A stack of two pouch cells, 30 mm wide, 18 high and 70 long, lies in a tapered battery case. The gap above the stack, and the same below it, grows from 0.5 mm at the cells' front end to 1.15 at their rear end; 54 mm from the front end it is 1.0. Something must fill part of each gap so that the cells, 84 g together, can't shake up and down in a drone's vibration. It is put on the cells first, and then the case is slid over them lengthwise, so it must neither shift nor drag. The pouches' long edges are rounded by 1.5 mm and must not be pinched. Two per battery make 100,000 a year.

Sliding the case on would push a loose pad away, so I use double-sided foam tape. One face sticks to the cell; on the other the liner stays on, and the case glides over it.

The tape is 1.5 mm thick. In the 1.0 mm gap it is squeezed by a third, which keeps a steady pressure on the cell without denting the pouch. Over its 20 mm length the gap changes by only 0.2 mm, so it presses nearly evenly. A strip along the whole cell would jam at the front, where only 0.5 mm is free.

Across the cell it measures 24 mm, which leaves 3 mm on each side and keeps it off the rounded edges. It is a plain die-cut rectangle, with 1 mm corner radii so that the corners don't lift when the case passes.

The part in build123d (millimetres):

```python
"""Cell cushion."""

from build123d import *

DRAFT = 1
FOAM_R = 1
CUSHION = (20, 24, 1.5)


def prism(sketch, z0, z1, mode=Mode.ADD, taper=DRAFT):
    """Extrudes a plan from z0 to z1; it narrows on the way by the taper."""
    start, solids = Plane((0, 0, z0), z_dir=(0, 0, z1 - z0)), []
    for face in sketch.faces():
        with BuildPart(mode=Mode.PRIVATE) as feature:
            extrude(Pos(0, 0, z0) * face, amount=abs(z1 - z0), dir=start.z_dir)
            if taper:
                draft([wall for wall in feature.faces() if abs(wall.normal_at().Z) < 0.5], start, taper)
        solids += feature.solids()
    add(solids, mode=mode)


def rectangles(spots, wide, long, r=0):
    with BuildSketch(mode=Mode.PRIVATE) as sketch:
        with Locations(*spots):
            RectangleRounded(wide, long, r) if r else Rectangle(wide, long)
    return sketch.sketch


size = CUSHION
r = FOAM_R

with BuildPart() as part:
    prism(rectangles([(0, 0)], *size[:2], r), 0, size[2], taper=0)

result = part.part
```
